An exhaust collar holds an 18 g ceramic catalyst and, outside it, a 28 g fan, both 50 mm in diameter and 18 mm long; each needs a soft mount that centres it, damps the fan's hum and lets no ozone slip past. Measured inward from the collar's mouth, where its bore is 53 mm, the fan lies at 0 to 18 mm and the catalyst at 19 to 37 mm, where the bore has narrowed to about 52.4 mm; a cover ring of 49.4 to 53.1 mm ends 0.5 mm outside the mouth. The fan's lead, 2.5 mm thick, leaves its frame at the top, 1.5 mm inside the mouth, and passes out through a notch 3 mm wide and 3 mm deep in the collar's rim. The air is damp, up to 50 °C and carries ozone, and the same mount should serve both places, 40,000 a year.

The gap round both parts is only 1.2 to 1.5 mm, and it tapers. A sleeve of closed-cell EPDM foam, which resists ozone, fills it: 2 mm thick, it is squeezed by a quarter at the mouth and by about 40% at the inner end. That grip alone holds such light parts.

The bore is 49.8 mm, 0.2 mm under the parts, so the sleeve stays on while they are pushed in.

At 19 mm it is 1 mm longer than what it holds. Round the catalyst, this keeps the fan's frame off the ceramic. Round the fan, the sleeve stands 1 mm out of the collar, and the cover's ring presses it back by 0.5 mm, which seals the way out.

A tube needs no mould: it is cut to length from extruded foam, and slit with a blade.

A closed tube would leave no way through for the fan's lead, whose far side lies 3.75 mm from the sleeve's outer end. So a slit 4 mm long runs along the tube from that end, at the top; the sleeve is drawn over the fan from the inner side, slit first, and the foam closes round the lead. The same part still serves both places, as 15 mm of its length stays whole round the catalyst.

The model, in CadQuery:

```python
"""Catalyst wrap. Its inner end lies at z = 0; +z points out of the collar's mouth, and -y up."""

import cadquery as cq

SEAL_T = 2
CATALYST_D = 50
CATALYST_L = 18
WRAP_BORE, WRAP_L = CATALYST_D - 0.2, CATALYST_L + 1
SLIT_L, SLIT_W = 4, 0.2  # lets the fan's lead through; a blade's cut, which takes no foam away, but is drawn with a width


def make_catalyst_wrap():
    wrap = cq.Workplane("XY").circle(WRAP_BORE / 2 + SEAL_T).circle(WRAP_BORE / 2).extrude(WRAP_L)
    slit = (
        cq.Workplane("XY", origin=(0, -(WRAP_BORE + SEAL_T) / 2, WRAP_L))
        .rect(SLIT_W, 2 * SEAL_T)
        .extrude(-SLIT_L)
    )
    return wrap.cut(slit)  # through the upper wall alone


result = make_catalyst_wrap()
```
